Design the swinging gear case for the right drive wheel of a floor robot. Coordinates are (rearward, up) from its pivot, a 4 mm pin; "out" is outboard of a reference plane.

- Axle at (61, 9), in two bearings of 6 × 13 × 5. The wheel, 70 by 20, is dished and open outboard; its middle plane lies 11 inboard.
- Motor at (6.1, 18.7), inboard: 24.4 across, pilot 6.4, two M2.5 holes 17 apart.
- Gear pins of 2 mm at (20.8, 16.1) and (39.7, 12.8). The gears are up to 35 across.
- A separate cover closes the case at 14 out, and also runs on the pivot pin.
- A spring hook pulls rearward with 16 N at (−2, 38), 5 out.

The carrier leaves room from 29.8 inboard to 20.5 out. The case swings 26 degrees. The tyre carries 19 N; the axle's torque peaks at 0.4 N·m. Expect hair, dust and a warm motor. Yearly need: 300,000.

Gear centres must hold beside a warm motor, so the case is injection moulded in glass-filled nylon. All its features open toward the cover's joint or away from it, and the mould needs no slides.

The case is a tray with 2 mm walls and two depths: shallow at the motor, deeper at the last gears. A neck reaches into the wheel's dish with both bearing seats. This puts the nearer bearing 3 from the tyre's middle plane. From the tyre it carries 19 × 9.5 / 6.5 = 28 N, and the other 9 N; tooth loads come on top. The seats are 12.94 wide for a light press, with a 1.5 mm shoulder between them.

A long tube takes the pivot pin. Only its last 4.8 mm fits closely, at 4.2; the rest is relieved. With the cover as second support, the arm is guided over 49 mm.

The spring hooks on a 3.4 mm peg, whose nib keeps it from slipping off. Three ears outside the gears take the cover's screws.

The part in build123d (millimetres):

```python
"""Right arm. Origin on the pivot; x points rearward, y up and z inboard, so "out" is -z. It is drawn as the left arm, with z outboard, and then mirrored."""

import math
from functools import cache
from itertools import groupby
from build123d import *

DRAFT = 0.6
SMALL_PILOT = 1.75
SMALL_BOSS = 5
SEAT_GRIP = 0.06  # by which a moulded seat is smaller than its bearing, which a shoulder also stops
WHEEL_D = 70
AXLE_Y = 10
PIVOT_Y = -51
PIVOT_Z = 26
ARM_X = 131
TRAIN_TILT = 10
ARM_STEP = 6.6
ARM_SPLIT = 14
ARM_WALL = 2
CARRIER_X = (99.2, 154)
SPRING_X = 136
SPRING_Z = 64
SPRING_FRONT = -53
PEG_D = 3.4
WHEEL_MOTOR_SCREWS = 17
STAGES = [(0.5, 12, 48), (0.6, 13, 51), (0.8, 12, 42)]
GEAR_PIN = 2
GATE_RELIEF = (4.8, 0.5)
B686 = (6, 13, 5)
SPANS = [m * (pinion + wheel) / 2 for m, pinion, wheel in STAGES]


def polar(r, angle, about=(0, 0)):
    return about[0] + r * math.cos(math.radians(angle)), about[1] + r * math.sin(math.radians(angle))


def poly(*corners):
    """An outline through (x, y) or (x, y, radius)."""
    with BuildSketch() as outline:
        with BuildLine():
            Polyline(*[c[:2] for c in corners], close=True)
        make_face()
        for x, y, r in (c for c in corners if len(c) == 3 and c[2]):
            fillet(outline.vertices().sort_by_distance((x, y, 0))[0], r)
    return outline.sketch


def rect(x0, x1, y0, y1, r=0):
    (x0, x1), (y0, y1) = sorted((x0, x1)), sorted((y0, y1))
    return poly((x0, y0, r), (x1, y0, r), (x1, y1, r), (x0, y1, r))


def discs(points, d):
    with BuildSketch() as pattern:
        with Locations(*points):
            Circle(d / 2)
    return pattern.sketch


def disc(d, at=(0, 0)):
    return discs([at], d)


def hull(*circles):
    """The outline that a belt takes round circles (x, y, radius)."""
    outermost = lambda a: max(circles, key=lambda c: c[0] * math.cos(a) + c[1] * math.sin(a) + c[2])
    ring = [c for c, _ in groupby(outermost(math.radians(a)) for a in range(360))]
    ring = ring[:-1] if ring[0] == ring[-1] else ring
    pairs = list(zip(ring, ring[1:] + ring[:1]))
    ways = [math.degrees(math.atan2(b[1] - a[1], b[0] - a[0]) - math.acos((a[2] - b[2]) / math.dist(a[:2], b[:2]))) for a, b in pairs]
    with BuildSketch() as outline:
        with BuildLine():
            for (a, b), before, way in zip(pairs, ways[-1:] + ways, ways):
                CenterArc(a[:2], a[2], before, (way - before) % 360)
                Line(polar(a[2], way, a), polar(b[2], way, b))
        make_face()
    return outline.sketch


def slot(a, b, d):
    return hull((*a, d / 2), (*b, d / 2))


def drafted(sketches, z0, z1, taper=DRAFT, on=Location()):
    """The sketches at z0, drawn to z1; they narrow on the way."""
    faces = [f for s in (sketches if isinstance(sketches, list) else [sketches]) for f in s.faces()]
    solids = [Solid.extrude(f, (0, 0, z1 - z0)) for f in faces]
    if taper:
        base = Plane((0, 0, 0), z_dir=(0, 0, z1 - z0))
        solids = [s.draft(s.faces() - s.faces().filter_by(Plane.XY), base, taper) for s in solids]
    return [on * Pos(0, 0, z0) * s for s in solids]


def pad(*feature, **options):
    add(drafted(*feature, **options))


def pocket(*feature, **options):
    add(drafted(*feature, **options), mode=Mode.SUBTRACT)


def bore(sketches, z0, z1, on=Location()):
    pocket(sketches, z0, z1, 0, on=on)


def lead_in(d, at, z, way, on=Location()):
    """A chamfer of 0.3 at the mouth of a seat; way is 1 where the seat goes toward +z."""
    pocket(disc(d + 0.6, at), z, z + way * 0.4, 45, on=on)


AXLE = (AXLE_Y - PIVOT_Y, WHEEL_D / 2 - PIVOT_Z)
GEAR_2, GEAR_1, MOTOR = (polar(sum(SPANS[k:]), 180 - TRAIN_TILT, AXLE) for k in (2, 1, 0))
LEVER = (SPRING_FRONT - PIVOT_Y, SPRING_Z - PIVOT_Z)
LEVER_R, LEVER_FACE, PEG_TIP, NIB = PEG_D / 2 + 0.15, SPRING_X - ARM_X + 4.4, SPRING_X - ARM_X - 2.2, (2.2, 2.4, 1.3)  # the nib keeps the hook on the peg: reach, width, thickness
ARM_EARS = [(polar(23.4, 0, AXLE), polar(21.4, 0, AXLE)), (polar(22, 90, GEAR_2), polar(19.6, 90, GEAR_2)), ((32, -11.6), (31.5, -8.6))]
ARM_BEARINGS = (-10.5, -4)
MOTOR_SCREWS = [polar(WHEEL_MOTOR_SCREWS / 2, a - TRAIN_TILT, MOTOR) for a in (90, 270)]


def arm_outline(by=0):
    return hull((0, 0, 4.2 + by), (*AXLE, 20.8 + by), (*GEAR_2, 18.8 + by), (*MOTOR, 13.5 + by))


def arm_ears():
    return [slot(a, b, SMALL_BOSS) for a, b in ARM_EARS]


def nib_relief():
    """The room over the nib of the spring's peg, which steel fills in the mould."""
    (x, y), half = LEVER, NIB[1] / 2 + 0.25
    return drafted(rect(x - 8, x - PEG_D / 2 + 0.25, y - half, y + half), ARM_SPLIT, PEG_TIP + NIB[2])[0]


@cache
def make_left_arm():
    with BuildPart() as arm:
        pad(arm_ears(), ARM_SPLIT, LEVER_FACE)
        pad(arm_outline(), ARM_SPLIT, ARM_STEP)
        pad(hull((*LEVER, LEVER_R), (LEVER[0] + 5.5, LEVER[1] - 9, 3.3)), ARM_SPLIT, LEVER_FACE)
        pad(hull((*AXLE, 20.4), (*GEAR_2, 9)), ARM_STEP, 0)
        pad(disc(PEG_D, LEVER), LEVER_FACE, PEG_TIP, 0)  # the spring's peg
        pad(slot(LEVER, (LEVER[0] - NIB[0], LEVER[1]), NIB[1]), PEG_TIP, PEG_TIP + NIB[2], 0)
        add(nib_relief(), mode=Mode.SUBTRACT)
        pad(disc(17.4, AXLE), 0, ARM_BEARINGS[0])
        pad(disc(5, GEAR_1), ARM_STEP, -3.5)
        pad(disc(5, GEAR_2), 0, -3.5)
        pocket(arm_outline(-ARM_WALL), ARM_SPLIT, ARM_STEP + ARM_WALL)
        pocket(hull((*AXLE, 18.4), (*GEAR_2, 7)), ARM_STEP + ARM_WALL, ARM_WALL)
        pad(disc(8.2), ARM_STEP, CARRIER_X[0] + 2.5 - ARM_X)  # pivot tube
        pad(disc(7.6), ARM_STEP, ARM_SPLIT)
        bore(disc(4.2), -31, ARM_SPLIT)
        pocket(disc(5.2), ARM_SPLIT, -24.5)
        # Seats of two 686 bearings, gear pins, motor pilot and screws
        bore(disc(B686[1] - SEAT_GRIP, AXLE), ARM_BEARINGS[0], ARM_BEARINGS[0] + 5)
        bore(disc(B686[1] - SEAT_GRIP, AXLE), ARM_BEARINGS[1], ARM_WALL)
        bore(disc(11, AXLE), ARM_BEARINGS[0], 0)
        lead_in(B686[1], AXLE, ARM_BEARINGS[0], 1)
        lead_in(B686[1], AXLE, ARM_WALL, -1)
        bore(discs([GEAR_1, GEAR_2], GEAR_PIN), -2, ARM_SPLIT)
        for at, face in ((GEAR_1, ARM_STEP + ARM_WALL), (GEAR_2, ARM_WALL)):
            bore(disc(GATE_RELIEF[0], at), face - GATE_RELIEF[1], face)
        bore([disc(6.5, MOTOR), discs(MOTOR_SCREWS, 2.8)], ARM_STEP, ARM_STEP + ARM_WALL)
        bore(discs([a for a, _ in ARM_EARS], SMALL_PILOT), 0, ARM_SPLIT)
    return arm.part


piece = make_left_arm()
about = Plane.XY

with BuildPart() as other:
    add(piece.mirror(about))

result = other.part
```
